- Links a motor to the sun gear of a gearbox: 17 N m peak, 4,000 rpm. 2,000 a year.
- Datum: the face against the sun gear.
- Sun gear: shank 16.04 mm, 15 long, to be held without play.
- Ball bearing 25 x 47 x 12, from 17 to 29, then a 25 mm shaft circlip. The bearing's fit must not change when the sun is mounted.
- Seal for a 24 mm track, from 35 to 42. The bearing passes over this track.
- Motor side: a sleeve, 17.98 mm outside and 26 long, enters from the far end. A clamp ring, bore 22, 14 wide, sits from 43.5 to 57.5 and squeezes this part onto the sleeve. A 22 mm circlip keeps the loosened ring on.
- Room: a 33 mm bore round the first 7.7 mm; at most 62 long.
- Oil up to the seal, dry behind it.

Sun and motor must share one axis, so both bores are ground true to the outside. The shaft is turned from 42CrMo4 bar, 61 mm long.

The sun's bore is 16 mm. With 0.04 mm of grip in a 30 mm collar, the pressure is about 180 MPa, which holds over 100 N m at a friction of 0.12. The shank ends at 15 mm and the bearing seat starts at 17, so the press fit does not swell the seat.

The other bore is 18 mm and 26 deep. Solid steel, 18 mm long, stands between the two, so oil cannot pass through the middle.

A 2 mm slit across the last 17 mm lets the 22 mm hub close under the clamp. It starts at 44 mm, beyond the seal's track, which stays whole. The track is induction-hardened. At 24 mm it is smaller than the bearing's bore.

The model, in CadQuery:

```python
"""Input shaft."""

import math
import cadquery as cq

LEAD_IN, RAMP = 0.5, 1  # a chamfer, and the length of a small step that leads onto a seat
SEAT_GRIP = 0.01  # k6 shaft under a bearing's inner ring
INPUT_BEARING = (25, 47, 12, 32, 6.35, 10)  # 6005, open, so that the oil passes through it to the seal
INPUT_SEAL = (24, 40, 7)  # its track is smaller than the bearing that passes over it
INPUT_CLIP = (23.9, 1.3, 1.2, 4.4, 3, 2, 4.2)  # DIN 471 25
HUB_CLIP = (21, 1.3, 1.2, 4.2, 2.8, 2, 3.6)  # DIN 471 22
NECK_END = 33
RING_L = 25
PLANET_W, SUN_W = 16, 20
SUN_SHANK_D = 16
SUN_SHANK_L = 15
INPUT_L = 38
INPUT_BEARING_AT = 15
COLLAR_D, HUB_D, HUB_BORE, HUB_BORE_L, HUB_L = 30, 22, 18, 26, 17.5
CLIP_LAND, CLAMP_PLAY = 2, 0.2  # behind the bearing's circlip, and between the loose clamp ring and its circlip
SLIT = 2
CLAMP_W = 14
ACCESS_AT = 10.5
X_RING = NECK_END
X_INPUT = X_RING + RING_L
X_PLANET = X_RING + (RING_L - PLANET_W) / 2
X_SUN = X_PLANET - 1.5
X_INPUT_SHAFT = X_SUN + SUN_W
X_INPUT_BEARING = X_INPUT + INPUT_BEARING_AT
X_ADAPTER = X_INPUT + INPUT_L
X_CLAMP = X_ADAPTER + ACCESS_AT - CLAMP_W / 2
INPUT_SHAFT_L = X_CLAMP + HUB_L - X_INPUT_SHAFT


def corners(rows):
    """A turned outline as (radius, z) points, with its chamfers worked in."""
    points, out = [(row[0] / 2, row[1]) for row in rows], []
    for k, row in enumerate(rows):
        if len(row) == 2:
            out.append(points[k])
            continue
        for near in (points[k - 1], points[(k + 1) % len(rows)]):
            share = row[2] / math.dist(points[k], near)
            out.append(tuple(a + (b - a) * share for a, b in zip(points[k], near)))
    return out


def turned(rows):
    return cq.Workplane("XZ").polyline(corners(rows)).close().revolve(360, (0, 0, 0), (0, 1, 0))


def input_shaft_outline():
    seat, collar, hub, tube = INPUT_BEARING[0] + SEAT_GRIP, X_INPUT_BEARING - X_INPUT_SHAFT, INPUT_SHAFT_L - HUB_L, HUB_D - 0.02
    groove, keeper, floor = collar + INPUT_BEARING[2] + INPUT_CLIP[2], hub + CLAMP_W + CLAMP_PLAY, INPUT_SHAFT_L - HUB_BORE_L
    return [(SUN_SHANK_D, 0, 0.8), (COLLAR_D, 0, LEAD_IN), (COLLAR_D, collar), (seat, collar, 0.3), (seat, groove - INPUT_CLIP[1]), (INPUT_CLIP[0], groove - INPUT_CLIP[1]),
            (INPUT_CLIP[0], groove), (seat, groove), (seat, groove + CLIP_LAND), (INPUT_SEAL[0], groove + CLIP_LAND + RAMP), (INPUT_SEAL[0], hub, 0.4), (tube, hub),
            (tube, keeper), (HUB_CLIP[0], keeper), (HUB_CLIP[0], keeper + HUB_CLIP[1]), (tube, keeper + HUB_CLIP[1]), (tube, INPUT_SHAFT_L, LEAD_IN),
            (HUB_BORE, INPUT_SHAFT_L, LEAD_IN), (HUB_BORE, floor, 0.4), (0, floor), (0, SUN_SHANK_L + 2), (SUN_SHANK_D, SUN_SHANK_L + 2, 0.4)]


slit = cq.Workplane("XY", origin=(0, 0, INPUT_SHAFT_L)).rect(SLIT, COLLAR_D).extrude(-(HUB_L - 0.5))

result = turned(input_shaft_outline()).cut(slit)
```
